A drone's gyro sits on its main board, and motor buzz at 300 to 500 Hz spoils its signal. Four of these parts carry the board and keep the buzz out. Zero is the lower end of the mounting post; heights in mm, upward.

- Post: 2.8 diameter near its end, 2.9 at the top. A shoulder at 3.9 is 4.9 long and 3.6 wide.
- A flat face, 4.8 diameter, closes the space from below at 0.
- The board lies from 1.2 to 2.2, with a 3.9 hole round the post.
- A plug's socket stands on the board 2.55 from the post's axis.
- Load: a quarter of a 5 g board at 40 g, about 0.5 N, in any direction.
- The board comes off for repairs, and must not rattle.
- 200,000 a year.

No hard path may remain between post and board, so soft rubber has to fill the hole and both faces. Silicone stays soft and can be pulled through the hole by hand. The grade chosen, about Shore 00-30, comes as a two-part liquid; it is injected into a heated mould that parts along the axis, round a pin for the bore.

The shape is a spool. Its 3.9 mm neck fills the hole, with a groove exactly as high as the board. Flanges of 4.9 mm overlap the board by 0.5 mm all round. As moulded they clear the socket by 0.1 mm; squeezed on the post they may swell enough to touch it, which does no harm, as both sit on the board. Their outer ends taper, to lead them through the hole.

The bore is 2.65 mm, so it is 0.15 to 0.25 mm tight on the post and the board stays up while the rest is fitted. So soft a rubber presses on the post with only about 2 kPa, yet at a friction of 0.5 the four dampers hold roughly 0.1 N, twice the board's weight. Free length is 4.3 mm in a 3.9 mm space: each end is squeezed by 0.2 mm, which takes up all play. Once fitted, the rubber between post and board is about 0.5 mm thick.

In ordinary silicone of 30 Shore A (shear modulus about 0.37 MPa) this shape does not keep the buzz out. Along the post the neck alone has a stiffness of 2π x 0.37 x 1 / ln(3.9 / 2.84) = 7.3 N/mm, so a 5 g board on four dampers resonates at 385 Hz or more, amid the buzz, and is shielded only above 1.4 times that, about 540 Hz. The rubber is therefore a far softer silicone, about Shore 00-30 (Young's modulus about 0.07 MPa). Each damper then has roughly 1.6 N/mm sideways, its stiffest direction, and the resonance falls to about 180 Hz, so that the board is shielded above about 250 Hz; 0.5 N moves the board by 0.3 mm, within the 0.5 mm of rubber. Along the post it yields further, but there it has 1.2 mm of rubber below the board and 1.7 mm above. The gyro's signal with the motors running has still to confirm this estimate.

CAD program (FreeCAD, mm):

```python
"""Damper, of silicone at about Shore 00-30; at 30 Shore A the board would resonate amid the motors' buzz."""

import FreeCAD as App
import Part
from FreeCAD import Vector

POST_Z, SHOULDER_Z = 12.3, 16.2
BOARD_Z, BOARD_T = 13.5, 1
DAMPER_D, DAMPER_NECK, DAMPER_BORE, DAMPER_SQUEEZE = 4.9, 3.9, 2.65, 0.2  # squeeze at each end


def turned(points):
    """A body of revolution about z from its half section [(r, z), ...]."""
    outline = Part.makePolygon([Vector(r, 0, z) for r, z in points + points[:1]])
    return Part.Face(outline).revolve(Vector(0, 0, 0), Vector(0, 0, 1), 360)


bore, neck, flange = DAMPER_BORE / 2, DAMPER_NECK / 2, DAMPER_D / 2
low, high, top = BOARD_Z - POST_Z, BOARD_Z + BOARD_T - POST_Z, SHOULDER_Z - POST_Z
foot, top = -DAMPER_SQUEEZE, top + DAMPER_SQUEEZE

result = turned([(bore, foot), (flange - 0.4, foot), (flange, foot + 0.5), (flange, low), (neck, low), (neck, high), (flange, high), (flange, top - 0.8), (flange - 0.5, top), (bore, top)])
Part.show(result)
```
